Please design the cover plate of a rope fall arrester. It swings open by hand so that the rope can be laid in.

Datum: the centre of the frame's main arc, x toward the harness eye, y up, seen from the front.
- It turns on a 7.85 mm bolt at (-22.8, 7.8), anticlockwise to open, by 90 degrees or more. Under the bolt's head is a radius of 0.2 mm.
- Shut, it hooks under the 13 mm head of a second bolt, 35.5 mm from the first and 35.5 degrees below the x axis. That bolt's 8.7 mm shoulder is the cover's stop.
- Its eye matches the frame's: corners at (31, ±12.8) and (48.8, 0), sides bowed outward to radii of 15 mm at the base and 17.5 mm toward the tip, corners rounded to 5 mm.
- The frame's edge is an arc of 33.2 mm round the datum and one of 22.8 mm round (35.2, 0). The cover stays within it.

In the static test the pivot bolt pushes it toward -x with 20 kN, and the eye takes 7.5 kN. It works outdoors; we build 20,000 a year.

The pivot sits close to the edge: only 5.1 mm of metal is left outside its hole. That lug decides the thickness. In aluminium 7075-T6 it shears out at 2 x 6 mm x 5.9 mm x 330 MPa = 23 kN, against 20 kN. A 5 mm plate would bear just under 20 kN, so it is 6 mm.

The slot is an arc about the pivot, so the plate swings past the second bolt without shifting. It is 9 mm wide for the 8.7 mm shoulder, and the bolt's head overlaps it by 2 mm on each side. Its closed end meets the shoulder just when the eyes line up. The other end runs out through the plate's edge, where corners of 13 and 5.5 mm widen the mouth and help the shoulder in.

Outline, eye and slot are blanked in one piece from strip. The edges are rounded to 1 mm, then the pivot is reamed and the plate is anodised.

CAD program (CadQuery, mm):

```python
"""Front plate."""

import math
import cadquery as cq


def polar(radius, angle, about=(0, 0)):
    return about[0] + radius * math.cos(math.radians(angle)), about[1] + radius * math.sin(math.radians(angle))


FRONT_T = 6  # its lug takes up to 20 kN from the pivot bolt in the 15 kN static test, and bears 23
EDGE_R = 1  # round outline, eye and slot, on both faces
BODY_R = 33.2
EYE_END_X, EYE_END_R = 35.2, 22.8
EYE_BASE_X, EYE_TIP_X, EYE_HALF = 31, 48.8, 12.8  # corners of the eye, for an EN 362 carabiner
EYE_BASE_R, EYE_SIDE_R, EYE_CORNER_R = 15, 17.5, 5
LEVER_AT = (-22.8, 7.8)
BOLT_SPAN, BOLT_ANGLE = 35.5, -35.5
SLOT_W, SLOT_SWEEP = 9, 75
CHIN_R, HOOK_R = 13, 5.5
AXLE_D = 8  # a larger one would weaken the front plate's lug
SHOULDER_D = 8.7
MOUTH = 0.15


def belt():
    """The line round the body and the eye's end, along their common tangents."""
    normal = math.degrees(math.acos((BODY_R - EYE_END_R) / EYE_END_X))
    eye_end = (EYE_END_X, 0)
    return (
        cq.Workplane("XY")
        .moveTo(*polar(BODY_R, normal))
        .threePointArc((-BODY_R, 0), polar(BODY_R, -normal))
        .lineTo(*polar(EYE_END_R, -normal, eye_end))
        .threePointArc((EYE_END_X + EYE_END_R, 0), polar(EYE_END_R, normal, eye_end))
        .close()
        .val()
    )


def eye():
    opening = (
        cq.Workplane("XY")
        .moveTo(EYE_BASE_X, -EYE_HALF)
        .radiusArc((EYE_BASE_X, EYE_HALF), EYE_BASE_R)
        .radiusArc((EYE_TIP_X, 0), EYE_SIDE_R)
        .radiusArc((EYE_BASE_X, -EYE_HALF), EYE_SIDE_R)
        .close()
        .val()
    )
    return cq.Sketch().face(opening).vertices().fillet(EYE_CORNER_R).reset()


def slot():
    """The slot is an arc about the pivot bolt; its closed end seats on the second bolt's shoulder."""
    seat = BOLT_ANGLE - math.degrees((SLOT_W - SHOULDER_D) / 2 / BOLT_SPAN)
    middle, end = seat - SLOT_SWEEP / 2, seat - SLOT_SWEEP
    inner, outer = BOLT_SPAN - SLOT_W / 2, BOLT_SPAN + SLOT_W / 2
    return (
        cq.Workplane("XY")
        .moveTo(*polar(inner, seat, LEVER_AT))
        .threePointArc(polar(inner, middle, LEVER_AT), polar(inner, end, LEVER_AT))
        .threePointArc(
            polar(SLOT_W / 2, end - 90, polar(BOLT_SPAN, end, LEVER_AT)),
            polar(outer, end, LEVER_AT),
        )
        .threePointArc(polar(outer, middle, LEVER_AT), polar(outer, seat, LEVER_AT))
        .threePointArc(
            polar(SLOT_W / 2, seat + 90, polar(BOLT_SPAN, seat, LEVER_AT)),
            polar(inner, seat, LEVER_AT),
        )
        .close()
        .val()
    )


def front_profile():
    return (
        cq.Sketch()
        .face(belt())
        .face(slot(), mode="s")
        .vertices(">>X[1]")  # hook
        .fillet(HOOK_R)
        .reset()
        .vertices("<X")  # chin
        .fillet(CHIN_R)
        .reset()
    )


plate = cq.Workplane("XY").placeSketch(front_profile()).extrude(FRONT_T)
plate = plate.cut(cq.Workplane("XY").placeSketch(eye()).extrude(FRONT_T))
plate = plate.faces("|Z").edges().fillet(EDGE_R)
plate = (
    plate.faces(">Z")
    .workplane(origin=(0, 0, FRONT_T))
    .pushPoints([LEVER_AT])
    .cskHole(AXLE_D, AXLE_D + 2 * MOUTH, 90)
)

result = plate
```
